This is one side of a hopper that holds 540 kg of loose copper cups and feeds them to a steep belt. Datum: the belt's lower pulley axis; x toward the belt's far side, y to the rear, z plumb. The part closes the front, at negative y.

The hopper is 640 mm wide inside, with its rim at z = 680. At z = 90 it must have narrowed to the belt's 196 mm throat. The floor sheet's inside runs upright at x = −617 down to z = 415, then slopes to x = −97, z = 90. At the other end stands a plate leaning 5°, its face at x = −97 at z = 90 and x = −45 at the rim.

About 800 N of cups rests on this side's slope. Cups must slide off it without help. People lean on the rim when filling. One a year.

The side has to be upright at the rim and funnel inward below, so I make both faces from one 3 mm S235 sheet with a single fold. A fold saves a seam of about 550 mm and stiffens the sheet where the slope begins; the longest seam, about 645 mm down the diagonal to the floor, remains.

The fold lies at z = 415, level with the floor's own bend, so the corners meet cleanly. Below it the sheet drops 325 mm while moving in 222 mm, a slope of 56°. Cups on steel slide at far less.

The lower part is trimmed along the diagonal where it meets the floor, and the end toward the belt follows the leaning plate. These trims start 5 mm from the bend, which keeps the cut corners out of the folding zone.

The sheets meet corner to corner for welding. The outer outline and the inside of the rim are broken by 0.3 mm, while the roots of the seams stay square.

The model, in build123d:

```python
"""Hopper near side."""

from math import cos, dist, radians, tan
from build123d import *

RIGHT = (1, 0, 0)
CUT = Mode.SUBTRACT
WELD_GAP = 0.1
EDGE_BREAK = 0.3  # on the long cut edges that a hand meets; other cut and sawn edges are dressed by hand and drawn sharp
ELEVATOR_LEAN = 5
SIDE_X = 100
SIDE_Y = 98
HOPPER_X, HOPPER_Y, HOPPER_RIM, HOPPER_KNEE, HOPPER_THROAT, HOPPER_T = -617, 320, 680, 415, 90, 3  # plumb, from the tail pulley
HOPPER_WALL_T = 4


def block(xs, ys, zs, radius=0, mode=Mode.ADD):
    """A box between its faces, with the upright edges rounded."""
    with BuildSketch(Plane.XY.offset(zs[0])) as plan:
        with Locations((sum(xs) / 2, sum(ys) / 2)):
            Rectangle(xs[1] - xs[0], ys[1] - ys[0])
        if radius:
            fillet(plan.vertices(), radius)
    extrude(plan.sketch, zs[1] - zs[0], mode=mode)


def slab(plane, outline, thickness, radius=0, mode=Mode.ADD):
    """An outline on a plane, extruded along the plane's normal."""
    with BuildSketch(plane) as face:
        Polygon(*outline, align=None)
        if radius:
            fillet(face.vertices(), radius)
    extrude(face.sketch, thickness, dir=plane.z_dir, mode=mode)


def folded(plane, line, sides, width, radius=None, path_radius=None):
    """A sheet folded along a line and extruded by width. Its faces lie sides[0] and sides[1] to the left of the line.
    The bends have this inside radius, or are concentric with a line rounded by path_radius."""
    points = [Vector(*p) for p in line]
    ways = [(b - a).normalized() for a, b in zip(points, points[1:])]
    lefts = [Vector(-w.Y, w.X) for w in (ways[0], *ways, ways[-1])]
    faces = [[p + (a + b) * (side / (1 + a.dot(b))) for p, a, b in zip(points, lefts, lefts[1:])] for side in sides]
    with BuildSketch(plane) as section:
        Polygon(*faces[0], *faces[1][::-1], align=None)
        for k in range(1, len(points) - 1):
            turn = 1 if ways[k - 1].cross(ways[k]).Z > 0 else -1
            centre = turn * path_radius if path_radius else sides[turn > 0] + turn * radius
            for side, face in zip(sides, faces):
                fillet(section.vertices().sort_by_distance(face[k])[0], abs(centre - side))
    extrude(section.sketch, width, dir=plane.z_dir)


def broad_faces(sheet, thickness):
    """The flat faces of a sheet, without the narrow ones that the laser leaves."""
    return sheet.faces().filter_by(GeomType.PLANE).filter_by(lambda face: 2 * face.area > thickness * face.outer_wire().length)


def cut_edges(sheet, thickness, faces=None):
    """The cut outline of a sheet on these broad faces, or on all."""
    broad = broad_faces(sheet, thickness)
    cut = [edge for face in sheet.faces().filter_by(GeomType.PLANE) if face not in broad for edge in face.edges()]
    return ShapeList(edge for face in faces or broad for edge in face.outer_wire().edges() if edge in cut)


def break_edges(edges, size):
    """With a size of 0 the piece stays as the laser leaves it."""
    if size:
        chamfer(edges, size)


def hopper_wall_x(height):
    """Where the hopper's sheets end at its wall, at a plumb height."""
    return height * tan(radians(ELEVATOR_LEAN)) - (SIDE_X + HOPPER_WALL_T) / cos(radians(ELEVATOR_LEAN)) - WELD_GAP


RELIEF = 5  # a trimmed edge starts so far from the bend


def hopper_edges(sheet):
    """The outline of the outside, and the inside of the rim; the roots of the corner seams stay square."""
    middle = Vector(HOPPER_X / 2, 0, HOPPER_KNEE)
    outside = broad_faces(sheet, HOPPER_T).filter_by(lambda face: face.normal_at().dot(face.center() - middle) > 0)
    inner_rim = cut_edges(sheet, HOPPER_T).group_by(Axis.Z)[-1].sort_by_distance(middle)[0]
    return [*cut_edges(sheet, HOPPER_T, outside), inner_rim]


edge = EDGE_BREAK
side = -1
edge = edge

knee, throat = (HOPPER_Y, HOPPER_KNEE), (SIDE_Y, HOPPER_THROAT)
length = dist(knee, throat)
down = Vector(0, throat[0] - knee[0], throat[1] - knee[1])
slope = Plane((0, *knee), x_dir=RIGHT, z_dir=Vector(RIGHT).cross(down))
tip, fold, top = (hopper_wall_x(z) for z in (HOPPER_THROAT - HOPPER_T, HOPPER_KNEE - RELIEF - HOPPER_T / 2, HOPPER_RIM))
corner = HOPPER_X + (tip - HOPPER_X) * RELIEF / length
with BuildPart() as part:
    folded(Plane.YZ.offset(HOPPER_X), [(HOPPER_Y, HOPPER_RIM), knee, throat], (0, HOPPER_T), fold - HOPPER_X, HOPPER_T)
    slab(Plane.XZ.offset(-HOPPER_Y - HOPPER_T), [(fold, HOPPER_KNEE + RELIEF), (top, HOPPER_RIM), (fold, HOPPER_RIM)], HOPPER_T)
    slab(slope, [(HOPPER_X, RELIEF), (corner, RELIEF), (tip, length), (HOPPER_X, length)], HOPPER_T, mode=CUT)
    block((HOPPER_X, corner), (SIDE_Y, HOPPER_Y + HOPPER_T), (HOPPER_THROAT, HOPPER_KNEE + RELIEF), mode=CUT)
    slab(slope, [(fold, RELIEF), (fold, length), (tip, length)], HOPPER_T, mode=CUT)
    break_edges(hopper_edges(part), edge)
    if side < 0:
        mirror(about=Plane.XZ, mode=Mode.REPLACE)

result = part.part
```
